This part collects the torque of three planet gears in a prosthetic hand and passes it to a shaft. Heights are along the shaft's axis, from the face of the bronze bush that the shaft runs in.

- The planets turn on hardened dowels, 2 mm across and 6 mm long, spaced evenly 4.95 mm from the axis. The planets fill the heights from 3.2 to 6.2 mm.
- The shaft is 5 mm across. From 0.1 mm up it ends in a 4.02 mm square, 2.9 mm long, with rounded corners.
- The pocket is 17.9 mm across, and its floor is level with the bush's face. The bush is 7 mm across.
- Torque: 1.1 N m, either way, at up to about 130 rpm.
- The parts must not come loose in use. They run in grease.
- 300 a year.

At 1.1 N m each dowel takes 1,100/(3 × 4.95) = 74 N, so a plain disc is enough, and height is what is scarce. The disc is 2.7 mm thick and ends 0.2 mm short of the planets.

A boss, 6.2 mm across and 0.2 mm high, faces the bush. Any end thrust then runs on bronze, and the disc and the dowels' ends stay off the pocket floor.

The shaft's square is pressed into a 4 mm square hole. The interference of 0.02 mm removes play when the torque reverses, and the flats carry the torque if the press relaxes. The dowels are pressed too, in 1.98 mm holes. At least 1.3 mm of steel remains between these and the square.

The disc is 16.9 mm across, 0.5 mm clear of the pocket all round. It is turned from 42CrMo4, then drilled and broached. The dowels' holes are reamed to size, as a drill alone can cut them too wide for the press.

CAD program (FreeCAD, mm):

```python
"""Planet cup. The bush's face lies at z = -4.2, and the brief's heights count up from there."""

import math
import FreeCAD as App
import Part
from FreeCAD import Vector


def circle_of(count, radius, first=0):
    angles = [math.radians(first + 360 * k / count) for k in range(count)]
    return [(radius * math.cos(a), radius * math.sin(a)) for a in angles]


PRESS = 0.02
EDGE = 0.3  # lead-in chamfer
PIN_D = 2
SUN = (0.3, 10, 0.35, 0.03)
PLANET = (0.3, 23, -0.35, 0.03)
PLANET_R = SUN[0] * (SUN[1] + PLANET[1]) / 2
CUP_Y = (-3.9, -1.2)
CUP_BOSS_Y = -4.1
CUP_SQUARE = 4


def profile(points):
    """Half the section of a turned piece, as (radius, z)."""
    outline = [Vector(x, 0, z) for x, z in points]
    return Part.Face(Part.makePolygon(outline + outline[:1]))


r, boss = PLANET_R + 3.5, CUP_BOSS_Y
cup = profile([
    (0, boss),
    (3.1, boss),
    (3.1, CUP_Y[0]),
    (r - EDGE, CUP_Y[0]),
    (r, CUP_Y[0] + EDGE),
    (r, CUP_Y[1] - EDGE),
    (r - EDGE, CUP_Y[1]),
    (0, CUP_Y[1]),
]).revolve(Vector(0, 0, 0), Vector(0, 0, 1), 360)

square = Part.makeBox(CUP_SQUARE, CUP_SQUARE, CUP_Y[1] - boss,
                      Vector(-CUP_SQUARE / 2, -CUP_SQUARE / 2, boss))
holes = [Part.makeCylinder((PIN_D - PRESS) / 2, CUP_Y[1] - CUP_Y[0], Vector(x, y, CUP_Y[0]))
         for x, y in circle_of(3, PLANET_R)]
cup = cup.cut([square] + holes)

result = cup
Part.show(result)
```
